Suction pads on a lifter float on zinc-plated M12 bolts that slide through an 8 mm bracket plate at each of about 100 lifts a day, and every bolt needs a guide there, 3200 a year. Measured from the plate's underside, the guide sits in a reamed 16 mm hole and stays below the plate's top, on which a spring seat lies; a spring 28 outside and 23 inside pushes up on it at 18.5 below with up to 130 N, and at 23.5 below it can meet a 19 mm sleeve on the bolt; should the 282 kg lifter land on one pad alone, spring and sleeve together push with about 700 N. The bolts stand 100 apart, four to a pad, and run in scale dust with a little grease.

A steel bolt that slides thousands of times a year should run in a softer metal, so the guide is brass. It is turned from rod with press seat, shoulder and bore in one chucking, and so stands square in the plate.

The press seat is 16.05 across and 7 long, 1 short of the plate's top. Spring and stop both push upward, and the 18 mm neck takes that on its shoulder: 700 N / 53 mm² = 13 MPa. The press fit only has to keep the bush from dropping out.

The bore is 13, since four bolts in two separately drilled pieces never match exactly. In the bare 8 mm plate such play would let a bolt lean 7°; over the bush's 30.5 mm it is under 2°.

Below the neck, a 30 mm flange, 4 thick, seats the lower spring and a 22 mm pilot centres it. The pilot's end face is the stop for the sleeve.

The part in FreeCAD (millimetres):

```python
"""Guide bush. z = 0 is the underside of the bracket's plate: above it the press seat; below it neck, flange and the lower spring's pilot."""

import FreeCAD as App
import Part
from FreeCAD import Vector

SEAT_D, SEAT_T, BUSH_H, BUSH_NECK = 30, 4, 18.5, 18
SEAT_BORE = 13
BUSH_PILOT_D = 22
BUSH_PILOT_H = 5
BUSH_HOLE, BUSH_PRESS, BUSH_ENGAGED = 16, 0.05, 7


def half_section(*points):
    """The outline (r, z) of a turned piece."""
    outline = [Vector(r, 0, z) for r, z in points]
    return Part.Face(Part.makePolygon(outline + outline[:1]))


bore, pilot, flange, neck, press = SEAT_BORE / 2, BUSH_PILOT_D / 2, SEAT_D / 2, BUSH_NECK / 2, (BUSH_HOLE + BUSH_PRESS) / 2
end = -BUSH_H - BUSH_PILOT_H
section = half_section((bore, end), (pilot - 1, end), (pilot, end + 1), (pilot, -BUSH_H), (flange, -BUSH_H), (flange, SEAT_T - BUSH_H), (neck, SEAT_T - BUSH_H),
                       (neck, 0), (press, 0), (press, BUSH_ENGAGED - 1), (press - 0.3, BUSH_ENGAGED), (bore, BUSH_ENGAGED))
bush = section.revolve(Vector(0, 0, 0), Vector(0, 0, 1), 360)

result = bush
Part.show(result)
```
